Where a percussion robot's leg meets its body, an M8 bolt with a 16 mm washer pulls this block flat against the side plate, and the block holds the leg's two plates there. Taking the bolt as datum, those plates are 9 mm thick with inner faces 21.8 mm to either side, each with a mortise 9.1 wide and 10.1 high level with the bolt. The leg's edge runs 8.5 mm from the bolt, and nothing may stand past it. Forty a year serve at the top and bottom of both legs, outdoors, each seeing some 10 N from the robot's weight besides the bolt's own pull.

The washer sets the height. It needs 8 mm of wood all round the bolt: the straight edge, flush with the leg's, gives 8.5, and an arched back gives 9 in the middle. Towards the ends the arch falls to 6 mm above the bolt, which still covers the tenons.

The mortises suit 9 mm plywood, and the outline is routed in one set-up with the 8.5 mm bolt hole. A tenon at each end, 10 mm high, runs right through its plate and is glued there; the bolt's pull goes straight through the block into the side plate, and only the leg's load, some 10 N, goes across the tenons in shear, on wood and not on glue alone.

The block is symmetrical about the bolt from side to side, so the same piece turned over serves at the other edge of the leg.

The model, in CadQuery:

```python
"""Root block. Joins a leg's truss plates at the body, about its bolt, with the straight edge down."""

import cadquery as cq

PLY = 9
RELIEF_R = 1.6  # corner relief for a 3 mm cutter
LEAD_IN = 0.5
TENON = 10
M8_HOLE = 8.5
TIE_EDGE = 8.5  # tie bolt, root bolts and root tenons from the top and bottom edges
LEG_IN = 21.8  # centre to a truss plate's inner face
ROOT_END, ROOT_CROWN = 14.5, 17.5  # height of a root block at its ends and middle

end, crown = ROOT_END - TIE_EDGE, ROOT_CROWN - TIE_EDGE
outline = (
    cq.Workplane("YZ")
    .moveTo(-LEG_IN, end)
    .lineTo(-LEG_IN, -TIE_EDGE)
    .lineTo(LEG_IN, -TIE_EDGE)
    .lineTo(LEG_IN, end)
    .threePointArc((0, crown), (-LEG_IN, end))
    .close()
    .extrude(PLY / 2, both=True)
)
tenon = cq.Workplane("YZ").box(2 * (LEG_IN + PLY), TENON, PLY).edges("|X").chamfer(LEAD_IN)
reliefs = (
    cq.Workplane("YZ")
    .rect(2 * (LEG_IN + RELIEF_R - 0.1), TENON, forConstruction=True)
    .vertices()
    .circle(RELIEF_R)
    .extrude(PLY, both=True)
)
bolt_hole = cq.Workplane("YZ").circle(M8_HOLE / 2).extrude(PLY, both=True)

result = outline.union(tenon).cut(reliefs).cut(bolt_hole)
```
